- Hangs a water sonde on its line and guides it up into a dock with a 110 mm throat. Down to 10 m, 20 a year.
- Datum: the hanger's lower edge.
- Sonde: 76 mm across, top face at 20 mm; M4 threads at 9 mm, at 30°, 150° and 270°. Its plug reaches 55 mm.
- A slack 5 mm lead above the plug bows 21 mm off the axis.
- Line socket: 24 mm across from 120 to 140 mm, then a shoulder that cones in to 16 mm at 143 mm; it must not turn.
- The 7 mm line leaves upward through an M16 × 1.5 gland with 9 mm of thread.
- Parked, a fork 56 mm wide rests on the hanger at 127 mm.
- The guard below is 88 mm across. Nothing may catch on the way up.
- Pull: 156 N in a snag.

The outside follows from the way up. It is 88 mm across like the guard, then tapers over 78 mm to a 24 mm tip, and it is 56 mm across where the fork rests. Screw heads are sunk, so nothing catches.

Inside, a 76.3 mm skirt takes the sonde. A room 50 mm across holds the plug and the bowed lead, which needs 47 mm. The socket sits in a 25 mm bore under a coned shoulder. A snag presses that shoulder with 156/251 = 0.6 MPa, so acetal is strong enough, and it neither corrodes nor scratches the dock. An M4 set screw stops the socket from turning.

Six 5 mm ports flood the room up to 84 mm and drain it. About 66 cm³ of air stays above them and lifts by less than 1 N. It is open to the water below, so the room never holds pressure. The tip is tapped M16 × 1.5, 12 mm deep. I turn skirt, room and seat in one chucking, then the cone and thread from the other end.

CAD program (CadQuery, mm):

```python
"""Probe hanger. It hangs the sonde on the line's socket, with the pigtail slack between them, and its cone lifts the fork; its tip is tapped M16 x 1.5."""

import cadquery as cq

CLEAR = {3: 3.4, 4: 4.5, 5: 5.5, 6: 6.6, 8: 9, 10: 11, 12: 12.3, 16: 16.3, 20: 20.3, 32: 32.3}  # clearance holes
GLAND_PITCH = 1.5
EDGE = 0.8  # chamfer of turned ends and bores
GUARD_D = 88
GUARD_BORE = 76.3
PROBE_SCREW_ANGLES = (30, 150, 270)
PROBE_SCREW_EDGE = 9
PROBE_SCREW_SUNK = 0.3
HANGER_SKIRT, HANGER_H, HANGER_CONE, HANGER_TIP_D = 20, 166, 78, 24
HANGER_BEVEL = 3
HANGER_ROOM = (50, 118)  # across, and its top: it holds the sonde's plug and the slack of the pigtail
HANGER_SEAT = (25, 140)  # of the line's socket
HANGER_PORT, HANGER_PORT_ROWS, HANGER_PORT_ANGLES = 5, (26, 82), (90, 210, 330)  # they let water into the room and out
SOCKET_SCREW_Z = 130
SOCKET_SCREW_ANGLE = 90
HANGER_THREAD = 12


def turned(*profile):
    """A body of revolution about Z through (radius, z) corners."""
    return cq.Workplane("XZ").polyline(profile).close().revolve(360, (0, 0), (0, 1))


def cross_hole(angle, z, d, depth):
    """A drill from the probe's surface towards its axis."""
    drill = cq.Workplane("YZ", origin=(GUARD_D / 2, 0, z)).circle(d / 2).extrude(-depth)
    return drill.rotate((0, 0, 0), (0, 0, 1), angle)


def sunk_hole(angle, z):
    """A countersunk hole in a wall of the probe; the screw's head lies under its surface."""
    r, mouth = CLEAR[4] / 2, SUNK_HEAD[4][0] / 2 + PROBE_SCREW_SUNK
    drill = (
        cq.Workplane("XZ", origin=(GUARD_D / 2, 0, z))
        .polyline([(-8, 0), (-8, r), (r - mouth, r), (0, mouth), (0, 0)])
        .close()
        .revolve(360, (0, 0), (1, 0))
    )
    return drill.rotate((0, 0, 0), (0, 0, 1), angle)


def hanger_profile():
    return [(GUARD_D / 2 - HANGER_BEVEL, 0), (GUARD_D / 2, HANGER_BEVEL), (GUARD_D / 2, HANGER_H - HANGER_CONE), (HANGER_TIP_D / 2, HANGER_H)]


SUNK_HEAD = {4: (8.96, 2.5), 5: (11.2, 3)}  # ISO 10642: diameter, key

room, ceiling, seat, high = HANGER_ROOM[0] / 2, HANGER_ROOM[1], HANGER_SEAT[0] / 2, HANGER_SEAT[1]
core, tapped_to = (16 - GLAND_PITCH) / 2, HANGER_H - HANGER_THREAD
hanger = turned(*hanger_profile(), (8, HANGER_H), (8, tapped_to), (core, tapped_to), (core, high + 0.6 * (seat - core)), (seat, high), (seat, ceiling), (room, ceiling), (room, HANGER_SKIRT),
                (GUARD_BORE / 2, HANGER_SKIRT), (GUARD_BORE / 2, EDGE), (GUARD_BORE / 2 + EDGE, 0))
for angle in PROBE_SCREW_ANGLES:
    hanger = hanger.cut(sunk_hole(angle, PROBE_SCREW_EDGE))
for z in HANGER_PORT_ROWS:
    for angle in HANGER_PORT_ANGLES:
        hanger = hanger.cut(cross_hole(angle, z, HANGER_PORT, room))
hanger = hanger.cut(cross_hole(SOCKET_SCREW_ANGLE, SOCKET_SCREW_Z, 4, GUARD_D / 2))  # tapped M4: a set screw keeps the socket from twisting the pigtail

result = hanger
```
